Under a vertical slide module, 42 mm square, hangs a horizontal one. Design the piece between them. It must come off by hand, go back without play, and let the lower module slide along x.

Origin: middle of the upper module's end face, z up. From that face hangs a spigot. Its flange is 22 (x) by 32 (y), 4.5 thick. Below is a web 14 wide in y, flaring at 45 degrees to 18 between z = -20.8 and -22.8, and ending at -23.3. An M4 thumb screw with a conical tip comes from -y at z = -20.5 and pushes on the flare. The lower module carries a dovetail rail on a plate at z = -34: 5 high, 26 wide at the top, 60 degree flanks 4 high. Its M3 lock screw stands at x = 38.5, worked from above. The upper module's own slide plate and the plate on it stand beside the piece, from x = 21.5 to 29.7 and 39 wide in y. When that module is raised to its stop, they reach down to z = -25.

Load: 8 N hanging, and a knock of 7.3 N m about z. Wiped down. 300 a year.

The foot is a 42 mm square tower, 33.5 mm high, which leaves 0.5 mm over the lower plate. I mill it from 6061, because it is mostly pockets and a dovetail.

The spigot's seat is wider than the flare on the screw side. The foot lifts on 2.2 mm off centre, then shifts under the flare. A 45 degree undercut on the far side meets one flank while the screw's cone bears on the other. Tightening draws the foot up flat against the module, and no clearance is left to swivel in. Whether finger force holds against 7.3 N m is to be tested.

Below runs the dovetail groove, with 0.03 mm of play on each side. A toe carries it on to x = 53, so the rail is guided over 74 mm, and brings the lock screw out beside the tower. Its top lies at z = -25.5, so the upper module's plates stop 0.5 mm above it. The metal over the groove there is 3.3 mm thick, enough for six turns of M3. A pocket 18 mm deep in the top face saves weight.

The model, in build123d:

```python
"""Foot."""

from math import radians, tan
from build123d import *

Y = Vector(0, 1, 0)
Z = Vector(0, 0, 1)
EDGE = 0.6  # chamfer of the edges that show
BREAK = 0.4
SIDE = 42
CORNER = 4
HALF = SIDE / 2
DOVETAIL_HALF = 13
DOVETAIL_HIGH = 5
DOVETAIL_LAND = 1
DOVETAIL_ANGLE = 60
FOOT_HIGH, FOOT_GAP = 33.5, 0.5
TOE_REACH, TOE_TOP, TOE_CORNER, TOE_BLEND, RUN_OUT, LOCK_X = 53, -25.5, 5, 0.76, 4, 38.5
GROOVE_ROOF, DOVETAIL_PLAY = -FOOT_HIGH - FOOT_GAP + DOVETAIL_HIGH + 0.2, 0.03
SPIGOT_HALF = 11
SPIGOT_WEB = 7
SPIGOT_FLARE = 9
SPIGOT_FLANGE = 16
SPIGOT_FLANGE_THICK = 4.5
SPIGOT_SCREW = 20.5
FOOT_TIP = 0.8
FOOT_TAKE_UP = 0.5
FOOT_SHIFT = 2.2
SPIGOT_FLANK = SPIGOT_SCREW + FOOT_TIP - FOOT_TAKE_UP  # the depth at which the flanks begin
UNDERCUT, UNDERCUT_HIGH = 12, 3  # the undercut's width at its floor, and the height of its 45 degree flank
UNDERCUT_Y, SEAT_DEEP = SPIGOT_WEB + UNDERCUT_HIGH - UNDERCUT / 2, SPIGOT_FLANK + UNDERCUT_HIGH
SPIGOT_SEAT = (-SPIGOT_HALF - 3.5, SPIGOT_HALF + 3.5, -SPIGOT_FLARE - FOOT_SHIFT - 0.3, SPIGOT_WEB + 0.2, 3.25)
FLANGE_SEAT = (-SPIGOT_HALF - 0.05, SPIGOT_HALF + 0.05, -SPIGOT_FLANGE - FOOT_SHIFT - 0.3, SPIGOT_FLANGE + 0.3, 2.5)
FLANGE_SEAT_DEEP = SPIGOT_FLANGE_THICK + 0.2
FOOT_POCKET, FOOT_POCKET_DEEP = (-17, 17, 12, 18.5, 3.2), 18
LOCK_SCREW = (9, 4.5, 3, 7.5)
FOOT_SCREW = (10, 4, 4, 20)
HANGING = (Align.CENTER, Align.CENTER, Align.MAX)


def put(point, out):
    """The place at that point whose z points the way out."""
    return Plane(point, z_dir=out).location


def span(u0, u1, v0, v1, r=0, mode=Mode.ADD):
    """A rectangle between its limits, in the sketch at hand."""
    with Locations(((u0 + u1) / 2, (v0 + v1) / 2)):
        if r:
            RectangleRounded(u1 - u0, v1 - v0, r, mode=mode)
        else:
            Rectangle(u1 - u0, v1 - v0, mode=mode)


def outline(points):
    """A closed outline through the points, in the sketch at hand."""
    add(Face(Wire.make_polygon(points)))


def drilled(mouths, out, d, depth, lead=0):
    with Locations(*[put(p, out) for p in mouths]):
        Cylinder(d / 2, depth, align=HANGING, mode=Mode.SUBTRACT)
        if lead:
            Cone(d / 2, d / 2 + lead, lead, align=HANGING, mode=Mode.SUBTRACT)


def dovetail_half(z):
    """Half the rail's width at that height above its underside."""
    return DOVETAIL_HALF - (DOVETAIL_HIGH - DOVETAIL_LAND - z) / tan(radians(DOVETAIL_ANGLE))


GROOVE_MOUTH = dovetail_half(FOOT_GAP) + DOVETAIL_PLAY
GROOVE_WIDEST = dovetail_half(GROOVE_ROOF + FOOT_HIGH + FOOT_GAP) + DOVETAIL_PLAY


def toe_blend():
    """The fillet at the foot of the tower, as far as the toe lies under it."""
    with BuildPart() as blend:
        with Locations((0, 0, TOE_TOP)):
            Box(2 * SIDE, 2 * SIDE, EDGE, align=HANGING)
        with BuildSketch():
            RectangleRounded(SIDE, SIDE, CORNER)
        extrude(amount=TOE_TOP)
        fillet(blend.faces().filter_by(Plane.XY).sort_by(Axis.Z)[1].inner_wires()[0].edges(), TOE_BLEND)
        with BuildSketch(Plane.XY.offset(TOE_TOP)):
            span(HALF - CORNER, SIDE, -HALF, HALF)
        extrude(amount=TOE_BLEND, mode=Mode.INTERSECT)
    return blend.part


with BuildPart() as foot:
    with BuildSketch(Plane.XY.offset(-FOOT_HIGH)) as toe:
        span(HALF, TOE_REACH, -HALF, HALF)
        fillet(toe.vertices().group_by(Axis.X)[-1], TOE_CORNER)
    extrude(amount=FOOT_HIGH + TOE_TOP)
    chamfer(foot.edges().group_by(Axis.Z)[-1].filter_by(lambda e: e.center().X > HALF + 1), EDGE)
    with BuildSketch(Plane.XY.offset(-FOOT_HIGH)):
        span(0, HALF, -HALF, HALF)
    extrude(amount=FOOT_HIGH + TOE_TOP)
    add(toe_blend())
    with Locations(*[(HALF, s * (HALF + RUN_OUT), TOE_TOP) for s in (1, -1)]):  # the chamfer runs out before the tower
        Cone(RUN_OUT - EDGE, RUN_OUT + EDGE, 2 * EDGE, align=HANGING, mode=Mode.SUBTRACT)
    with BuildSketch():
        RectangleRounded(SIDE, SIDE, CORNER)
    extrude(amount=-FOOT_HIGH)
    with BuildSketch(Plane.YZ):
        outline([(-GROOVE_MOUTH, -FOOT_HIGH), (GROOVE_MOUTH, -FOOT_HIGH), (GROOVE_WIDEST, GROOVE_ROOF), (-GROOVE_WIDEST, GROOVE_ROOF)])
    extrude(amount=TOE_REACH, both=True, mode=Mode.SUBTRACT)
    for pocket, depth in ((SPIGOT_SEAT, SEAT_DEEP), (FLANGE_SEAT, FLANGE_SEAT_DEEP), (FOOT_POCKET, FOOT_POCKET_DEEP)):
        with BuildSketch():
            span(*pocket)
        extrude(amount=-depth, mode=Mode.SUBTRACT)
    with BuildSketch(Plane.XY.offset(-BREAK)):  # lead-in
        span(*FLANGE_SEAT)
    extrude(amount=BREAK, taper=-45, mode=Mode.SUBTRACT)
    with BuildSketch(Plane.XY.offset(-SEAT_DEEP)):  # undercut
        with Locations((0, UNDERCUT_Y)):
            SlotCenterToCenter(2 * SPIGOT_HALF, UNDERCUT)
    extrude(amount=UNDERCUT_HIGH, taper=45, mode=Mode.SUBTRACT)
    drilled([(0, -HALF, -SPIGOT_SCREW)], -Y, FOOT_SCREW[2], HALF)
    drilled([(LOCK_X, 0, TOE_TOP)], Z, LOCK_SCREW[2], TOE_TOP - GROOVE_ROOF)

result = foot.part
```
